Cartons on a belt conveyor must halt where a robot picks them up. This part halts them and closes the conveyor's end. Heights are from the belt's upper surface.

1. Cartons: 480 mm wide, 295 high, up to 20 kg, arriving at 0.3 m/s. The belt may go on pushing with up to 300 N.
2. It is carried by two steel side guides, 3 mm thick and 494 mm apart inside, whose square ends reach from -65 to +67.
3. The belt turns round a drum just inside, with its outermost point 4 mm from the guides' ends and its lowest at -86. Fingers must not reach it from the front.
4. Outside the guides, open side rails end in the same plane. They reach 283 mm from the middle, from -90 to -10.
5. The carton is lifted straight up, and people work in front.

Number needed: 120 a year.

One plate across the conveyor's end can halt the carton, hide the drum and cover the open rails. It is 566 mm wide to cover both rails, and runs from 117 mm below the belt to 58 above. That is past the belt's lowest point, and high enough to meet the carton's lower fifth.

The plate alone would not keep fingers out from above. A hand reaches easily over 58 mm, and the belt, running down behind the plate, would draw fingers into a gap that narrows to 4 mm. So a steel strip, 17 x 3 mm and 490 long, is welded level across the plate's inner face with its top 5 mm below the belt's surface. The strip ends 3 mm from the belt and closes the gap. The drum can no longer be lowered in past it, so the conveyor's designer is asked to have the drum fitted from below.

Plate and strip are laser-cut from 3 mm S235, and the plate is welded to the guides' ends.

A flat plate would be too limp. Pushed at mid-span with 300 N across 494 mm, it would bow outward by about 9 mm and open the gap in front of the belt. A flange along the top, bent outward to 22 mm, brings that under 0.5 mm, and the strip brings it to about 0.25. The flange points away from the carton, which meets only a rounded bend on the way up. The flange's own edge faces the people in front, and as cut it would be sharp, with square corners. So its two outer corners are rounded to 5 mm, and its edges to 0.5 mm, on down the plate's ends, before the plate is welded on.

The carton's impact, 0.5 x 20 x 0.3² = 0.9 J, counts as much as the steady push. A hard, flat carton bears at its sides, 7 mm from the guides, and hardly bends the plate. One that bulges meets it at mid-span, but gives: if by 5 mm, the force peaks at 2 x 0.9 / 0.005 = 360 N. The belt pushes on meanwhile with its 300 N, squeezes the carton further and brings the peak to 300 + √(300² + 360²) = 769 N. With flange and strip, that bows the plate by about 0.6 mm and brings the flange's edge to about 125 MPa, little more than half the 235 at which S235 yields.

CAD program (FreeCAD, mm):

```python
"""End stop. Lies on the face that meets the carton, at z = 0, with the flange pointing up, away from it, and the strip down, toward the belt; x runs across the conveyor, y up from the plate's lower edge, 117 below the belt's surface.
STOP_Z0 and STOP_Z1 are heights above the floor, where the belt's surface is at 745."""

import math
import FreeCAD as App
import Part
from FreeCAD import Vector

CHANNEL_W = 32
WEB_Y = 251
PLATE = 3
STOP_Z0 = 628
STOP_Z1 = 803
BELT_Z = 745
STRIP = (490, 17, 5)  # closes the gap in front of the belt: its length, its width, and how far its top lies below the belt's surface


def setback(t, angle=90):
    """From a bend's outside corner to where its radius, one thickness inside, begins."""
    return 2 * t * math.tan(math.radians(angle / 2))


def make_end_stop():
    half, top = WEB_Y + CHANNEL_W, STOP_Z1 - STOP_Z0 - setback(PLATE)
    bend_z = 2 * PLATE
    tip = bend_z + 16

    def point(y, z):
        return Vector(-half, y, z)

    def bend(r):
        """The quarter circle from the plate to the flange."""
        m = r * math.sqrt(0.5)
        return Part.Arc(point(top, bend_z - r), point(top + m, bend_z - m), point(top + r, bend_z)).toShape()

    inner, outer = top + PLATE, top + 2 * PLATE
    profile = Part.Wire([
        Part.makeLine(point(0, 0), point(top, 0)),
        bend(2 * PLATE),
        Part.makeLine(point(outer, bend_z), point(outer, tip)),
        Part.makeLine(point(outer, tip), point(inner, tip)),
        Part.makeLine(point(inner, tip), point(inner, bend_z)),
        bend(PLATE),
        Part.makeLine(point(top, PLATE), point(0, PLATE)),
        Part.makeLine(point(0, PLATE), point(0, 0)),
    ])
    stop = Part.Face(profile).extrude(Vector(2 * half, 0, 0))

    corners = [e for e in stop.Edges if abs(e.CenterOfMass.z - tip) < 1e-4 and e.Length < 2 * PLATE]
    stop = stop.makeFillet(5, corners)  # the flange's outer corners
    edges = [e for e in stop.Edges if abs(e.CenterOfMass.z - tip) < 1e-4 and e.Length > half]
    stop = stop.makeFillet(0.5, edges)  # its edges, and on down the plate's ends

    length, width, drop = STRIP
    strip_top = BELT_Z - drop - STOP_Z0
    strip = Part.makeBox(length, PLATE, width, Vector(-length / 2, strip_top - PLATE, -width))
    return stop.fuse(strip).removeSplitter()


result = make_end_stop()
Part.show(result)
```
